Two of a quadcopter's four rotors turn anticlockwise, seen from above. Design their propeller. Heights are from the top of the rotor shaft.

- Shaft: 2.0 mm; the top 5 mm is a knurled 1.85 mm spigot with an M1 thread in its end. The screw is M1 x 3 with a 2.5 mm head.
- The upper bearing ends 13.7 mm below the shaft's top. At rest the rotor may sit on it.
- Lift: 0.26 N at 6,100 rpm with no more than 2.6 mN m; 0.39 N at 7,450 rpm.
- Nearest neighbouring rotor: 134.9 mm away, in the same plane.
- A motor tower 8.9 mm across stands 11.14 mm from the axis; its top is 9.2 mm below the shaft's. The body's roof is 8.5 mm below.
- Nothing may stand more than 8 mm above the shaft.
- It strikes walls and furniture, and owners replace it themselves.
- Its places carry two raised dots, the clockwise ones one. It should match.
- 400,000 a year.

Lift at low torque wants a large disc. At 111.6 mm across, neighbouring tips stay 23 mm apart. PP is chosen because a blade that hits a wall should bend and come back, and it moulds in one piece.

The two blades are broadest near the root, about 18 mm in plan, and flatten from roughly 25° at 16 mm radius to 7° at 52 mm. They have 5 % camber. Thickness falls from 1.3 to 0.9 mm, and the edges stay at 0.72 mm so that they fill.

The stem passes the motor tower and ends in a neck 0.3 mm above the bearing. Its bore narrows by a cone to 1.79 mm, which grips the knurl at any angle. The screw's head sits in a recess on a 1.2 mm web and takes the lift. The hub ends 3.8 mm above the shaft. Two pips under each blade match the two dots.

The part in CadQuery (millimetres):

```python
"""Propeller CCW. It turns about the z axis, and the top of the rotor shaft lies at z = 42.5."""

import math
import cadquery as cq

DRAFT = 0.6
SIDES = (1, -1)
GEAR_HUB = (9, 12.15)
SHAFT_D = 2
SHAFT_Z = GEAR_HUB[0]
SHAFT_L = 33.5
SPIGOT_D = 1.85
SPIGOT_L = 5
HUB_SCREW_D = 1
STEM_D, STEM_Z, NECK_D, NECK_Z, HUB_TOP, HUB_RECESS, HUB_WEB = 5.2, 32.5, 3.8, 29.1, 46.3, 3.5, 1.2
HUB_CAP = [(6.6, 0, 1.4), (0, 4.5, 3.6), (-6.6, 0, 1.4), (0, -4.5, 3.6)]
BLADE = [(0, -2.2, 45, 2.2, 45, 1.2), (4, -4, 45.7, 4.5, 42.5, 1.3), (8, -5.5, 45.8, 6.8, 40.4, 1.25), (12, -6.5, 45.8, 9.1, 38.6, 1.2), (16, -7.1, 45.8, 11, 37.3, 1.15), (20, -7, 45.6, 11.1, 37.5, 1.1),
         (24, -6.7, 45.5, 10.2, 38.4, 1.1), (28, -6.4, 45.3, 9.2, 39.5, 1.05), (32, -6.1, 45.2, 8.3, 40.4, 1), (36, -5.8, 45, 7.5, 41.2, 1), (40, -5.5, 44.9, 6.7, 41.9, 1), (44, -5.2, 44.8, 6, 42.4, 0.95),
         (48, -5, 44.7, 5.3, 42.9, 0.9), (52, -4.8, 44.5, 4.6, 43.3, 0.9), (56, -4.6, 44.3, 3.9, 43.6, 0.9)]
PROP_R, TIP_ROUND, CAMBER = 55.8, (5, 3.6), 0.05
BLADE_EDGE = 0.72  # the thinnest edge that fills
PIP_D = 1
PIP_H = 0.25
BLADE_PIPS = (2, 3)


def tan(angle):
    return math.tan(math.radians(angle))


def peg(x, y, d, root, tip, draft=DRAFT):
    """A round boss or core pin that is d across at its tip and grows toward its root."""
    base, way, length = cq.Vector(x, y, tip), cq.Vector(0, 0, math.copysign(1, root - tip)), abs(tip - root)
    if draft:
        return cq.Solid.makeCone(d / 2, d / 2 + length * tan(draft), length, base, way)
    return cq.Solid.makeCylinder(d / 2, length, base, way)


def pair(shape):
    """The shape and its copy half a turn about the z axis."""
    one = cq.Workplane(obj=shape)
    other = one.rotate((0, 0, 0), (0, 0, 1), 180)
    return one.add(other)


def camber_line(row, lift=0, swell=0):
    """Points along a blade's section: its camber line, raised by lift at the edges and by swell more at its thickest."""
    x, y0, z0, y1, z1, _ = row
    steep = math.hypot(1, (z1 - z0) / (y1 - y0))
    return [cq.Vector(x, y0 + (y1 - y0) * t, z0 + (z1 - z0) * t + 4 * t * (1 - t) * CAMBER * (y1 - y0) + steep * (lift + swell * math.sin(math.pi * t**0.7))) for t in (0, 1 / 6, 2 / 6, 0.5, 4 / 6, 5 / 6, 1)]


def spline(points):
    return cq.Edge.makeSpline(points, parameters=list(range(7)))


def under_blade(drop=0, far=25):
    """All that lies under the camber face of the blade on +x."""
    sections = []
    for row in BLADE:
        line = camber_line(row, -drop)
        rest = [line[-1], cq.Vector(row[0], far, line[-1].z), cq.Vector(row[0], far, 10), cq.Vector(row[0], -far, 10), cq.Vector(row[0], -far, line[0].z), line[0]]
        sections.append(cq.Wire.assembleEdges([spline(line), *(cq.Edge.makeLine(a, b) for a, b in zip(rest, rest[1:]))]))
    return cq.Solid.makeLoft(sections)


def blade():
    sections = []
    for row in BLADE:
        upper, lower = (camber_line(row, s * BLADE_EDGE / 2, s * (row[5] - BLADE_EDGE) / 2) for s in SIDES)
        sections.append(cq.Wire.assembleEdges([spline(upper), cq.Edge.makeLine(upper[-1], lower[-1]), spline(lower[::-1]), cq.Edge.makeLine(lower[0], upper[0])]))
    lead, trail = BLADE[-1][1] - 0.6, BLADE[-1][3] + 1
    tip = (
        cq.Workplane("XY", origin=(0, 0, 30))
        .polyline([(1, -14), (PROP_R - 8, -14), (PROP_R - 8, lead), (PROP_R, lead), (PROP_R, trail), (PROP_R - 4.6, trail + 0.1), (PROP_R - 12, 14), (1, 14)])
        .close()
        .extrude(20)
        .edges("|Z").edges(">X").edges("<Y").fillet(TIP_ROUND[0])
        .edges("|Z").edges(">X").edges(">Y").fillet(TIP_ROUND[1])
    )
    return cq.Workplane(obj=cq.Solid.makeLoft(sections)).intersect(tip).solids().val()


def blade_pips(row, hand):
    """A pip under the middle of that section of both blades."""
    middle = camber_line(row)[3]
    return pair(peg(middle.x, hand * middle.y, PIP_D, middle.z, middle.z - row[5] / 2 - 2 * PIP_H, 5))


def hub_recess():
    return peg(0, 0, HUB_RECESS, HUB_TOP + 1, SHAFT_Z + SHAFT_L + HUB_WEB, 1)


def make_propeller_cw():
    seat = SHAFT_Z + SHAFT_L
    cap = (
        cq.Sketch()
        .polygon([(x, y) for x, y, _ in HUB_CAP + HUB_CAP[:1]])
        .vertices("<X or >X").fillet(HUB_CAP[0][2])
        .reset()
        .vertices("<Y or >Y").fillet(HUB_CAP[1][2])
        .reset()
    )
    propeller = (
        cq.Workplane("XY", origin=(0, 0, HUB_TOP - 4))
        .placeSketch(cap)
        .extrude(4, taper=1)
        .cut(pair(under_blade(0.2)))
        .union(pair(blade()))
        .union(peg(0, 0, STEM_D - 0.1, HUB_TOP - 0.5, STEM_Z))
        .union(peg(0, 0, NECK_D, STEM_Z + 0.1, NECK_Z))
        .union(blade_pips(BLADE[BLADE_PIPS[0]], 1))
    )
    # The bore narrows by a cone onto the shaft's knurl, so the propeller goes on at any angle
    grip, neck, cone = SPIGOT_D - 0.06, seat - SPIGOT_L + 0.1, 0.7
    return (
        propeller
        .cut(peg(0, 0, grip, neck, seat, 0))
        .cut(cq.Solid.makeCone(SHAFT_D / 2 + 0.02, grip / 2, cone, cq.Vector(0, 0, neck)))
        .cut(peg(0, 0, SHAFT_D + 0.04, NECK_Z, neck))
        .cut(peg(0, 0, SHAFT_D + 0.1, NECK_Z, NECK_Z + 0.3, 35))
        .cut(peg(0, 0, HUB_SCREW_D + 0.15, seat - 1, HUB_TOP, 0))
        .cut(hub_recess())
    )


# Two of the four rotors take this other hand, so that their torques cancel
result = make_propeller_cw().mirror("XZ").union(blade_pips(BLADE[BLADE_PIPS[1]], -1))
```
